- A gas strut holds up the acrylic lid of an incubator. Its bracket sits inside the lid; this part lies on the outer face and backs the two screws that hold the bracket.
- Datum: the midpoint between the screws. They are M5 with 9.5 mm heads, 20 mm apart up the slope, in 6 mm holes through 6 mm acrylic.
- Room: the lid's side edge is 22 mm from the datum, and a hinge begins about 25 mm up the slope.
- Load: the strut pushes the bracket against the lid with 120 N. It pulls when someone forces the open lid against its stop: (30 N × 0.56 m − 5.7 N m) / 0.071 m = 156 N.
- Hands and cloths pass over it; mild soap, room air outside, up to 60 °C inside.
- Quantity: 400 a year.

Acrylic cracks from the edges of holes, so the pull should not sit there.

- **Spreading the load:** two bare screw heads would press on rings of about 43 mm² each, right beside the holes: 156 N / 85 mm² = 1.8 MPa on average. This plate bears on about 1,000 mm², so the same pull averages 0.16 MPa.
- **Size:** 26 × 42 mm. It stays 9 mm inside the lid's edge and clears the hinge.
- **Holes:** two of 5.5 mm, 20 mm apart. They are closer to the screws than the lid's 6 mm holes, so the heads rest on steel all round.
- **Corners:** a 6 mm radius, so that no point digs into the acrylic or catches a cloth.
- **Material and making:** stainless 304, 2 mm, which needs no coat against soap and wet hands. It is laser-cut flat, then tumbled, because its edges lie open to the hand.

CAD program (build123d, mm):

```python
"""Strut cap."""

from build123d import *

CLEAR = {3: 3.4, 3.5: 4, 4: 4.5, 4.2: 4.8, 5: 5.5, 6: 6.6, 8: 9}


def grid(xs, ys):
    return [(x, y) for y in ys for x in xs]


def both(v):
    return -v, v


BRACKET_HOLES = grid([0], both(10))
STRUT_CAP = (26, 42, 2)


def holes(places, d, depth=5):
    with Locations(*places):
        Hole(d / 2, depth)


with BuildPart() as cap:
    with BuildSketch():
        RectangleRounded(*STRUT_CAP[:2], 6)
    extrude(amount=STRUT_CAP[2])
    holes(BRACKET_HOLES, CLEAR[5])

result = cap.part
```
